- Two of these hold a thruster's stainless pod to a flat plate, 37 mm apart along the pod. Crews loosen them to turn or slide the pod, with the plate bolted on or not.
- Measured from the pod's axis: pod 58 across; plate at 78, which clears the 73 mm radius of the duct.
- Plate: holes for M5 screws, 14 either side of the centre line.
- A bar 12 wide and 4.5 thick joins the two feet, flush with them, held by an M3 screw on each centre line.
- Loads on each: up to 143 N along the pod, or 3.5 N m round it, and 740 N pulling at the foot.
- Room along the pod: 14 mm.
- Sea water, touching stainless steel.
- Low mass matters. 800 a year.

Ring, legs and foot form one flat outline, so it is milled from 6061 plate, 11.5 thick. Stainless would weigh nearly three times as much.

The bore is 58.08, so the pod slides when the band is loose. A 2.5 mm slit runs from the bore into a 24 x 26 window. That leaves two springy legs down to the foot, and an M4 screw at 34 mm from the axis draws them together. The foot itself doesn't move, so the grip is the same whether it is bolted down or not. At 2 N m the screw pulls 2.5 kN. If only a tenth becomes tension in the ring, friction at 0.1 still holds 157 N against 143, so the grip needs a test.

The foot is 38 wide, with M5 threads and a 12.3 mm channel for the bar.

Aluminium on stainless in the sea is the weak point. The bore is anodised 25 µm and gets barrier paste, and it needs regular inspection.

The part in CadQuery (millimetres):

```python
"""Clamp band. The window leaves two springy legs, which the pinch screw draws together across the slit, whether or not the foot is bolted down."""

from math import radians, tan
import cadquery as cq

EDGE = 0.3
POD_D = 58
BAND_D = 63
BAND_W = 11.5
FOOT_X, FOOT_HALF, FOOT_T, FOOT_HOLES = 78, 19, 4, 28  # two M5 holes, 28 apart, for the plate
LEG_TOP, LEG_WAIST, LEG_BLEND = (18, 22.8), (62, 18.4), 25
WINDOW_X, WINDOW_L, WINDOW_W, WINDOW_R, BAND_BORE, SLIT = 52, 24, 26, 5, 58.08, 2.5
PINCH_X, PINCH_SEAT, PINCH_SINK_D = 34, 17, 9
BAR_W = 12
BAR_T = 4.5
BAR_PLAY = 0.3
FOOT_HOLE_L = 10
PINCH_HOLE_L = 29
BAR_HOLE_L = 8.5
CAP_SCREW = {2: (3.8, 2, 1.5, 2.2, 1.6), 2.5: (4.5, 2.5, 2, 2.9, 2.05), 3: (5.5, 3, 2.5, 3.4, 2.5), 4: (7, 4, 3, 4.5, 3.3)}


def drill_point(d, angle):
    return d / 2 / tan(radians(angle / 2))


def blind_hole(d, depth, drill, angle=140):
    """Down from z = 0; it ends in the drill's point."""
    return (
        cq.Workplane("XZ")
        .polyline([(0, 0), (d / 2, 0), (d / 2, -depth), (drill / 2, -depth), (0, -depth - drill_point(drill, angle))])
        .close()
        .revolve(360, (0, 0), (0, 1))
    )


legs = (
    cq.Workplane("XY", origin=(0, 0, -BAND_W / 2))
    .moveTo(LEG_TOP[0], 0)
    .lineTo(*LEG_TOP)
    .lineTo(*LEG_WAIST)
    .tangentArcPoint((FOOT_X - FOOT_T, FOOT_HALF), relative=False)
    .lineTo(FOOT_X, FOOT_HALF)
    .lineTo(FOOT_X, 0)
    .mirrorX()
    .extrude(BAND_W)
)
band = (
    cq.Workplane("XY", origin=(0, 0, -BAND_W / 2))
    .circle(BAND_D / 2)
    .extrude(BAND_W)
    .union(legs)
    .edges("|Z")
    .edges(cq.selectors.BoxSelector((LEG_TOP[0], -BAND_D / 2, -BAND_W), (BAND_D / 2 - 1, BAND_D / 2, BAND_W)))
    .fillet(LEG_BLEND)
)

window = cq.Workplane("XY").box(WINDOW_L, WINDOW_W, 2 * BAND_W).edges("|Z").fillet(WINDOW_R)
band = (
    band.cut(window.translate((WINDOW_X, 0, 0)))
    .faces(">Z")
    .workplane(origin=(0, 0, 0))
    .hole(BAND_BORE)
    .edges("%CIRCLE")
    .filter(lambda e: abs(e.radius() - BAND_BORE / 2) < 0.01)
    .chamfer(EDGE)
)

slit = cq.Workplane("XY").box(WINDOW_X - POD_D / 2, SLIT, BAND_W, centered=(False, True, True))
band = band.cut(slit.translate((POD_D / 2 - 1, 0, 0)))

pinch = cq.Workplane("XZ", origin=(PINCH_X, -PINCH_SEAT, 0))
pinch_thread = blind_hole(4, PINCH_HOLE_L, CAP_SCREW[4][4])  # M4
band = (
    band.cut(pinch.circle(PINCH_SINK_D / 2).extrude(10))
    .cut(pinch.circle(CAP_SCREW[4][3] / 2).extrude(-PINCH_SEAT))
    .cut(pinch_thread.rotate((0, 0, 0), (1, 0, 0), 90).translate((PINCH_X, -PINCH_SEAT, 0)))
)

band = band.cut(cq.Workplane("XY", origin=(FOOT_X, 0, 0)).box(2 * BAR_T, BAR_W + BAR_PLAY, BAND_W))

foot_hole = blind_hole(5, FOOT_HOLE_L, 4.2).rotate((0, 0, 0), (0, 1, 0), 90)  # M5
for side in (-1, 1):
    band = band.cut(foot_hole.translate((FOOT_X, side * FOOT_HOLES / 2, 0)))

bar_hole = blind_hole(3, BAR_HOLE_L, CAP_SCREW[3][4]).rotate((0, 0, 0), (0, 1, 0), 90)  # M3
band = band.cut(bar_hole.translate((FOOT_X - BAR_T, 0, 0)))

result = band
```
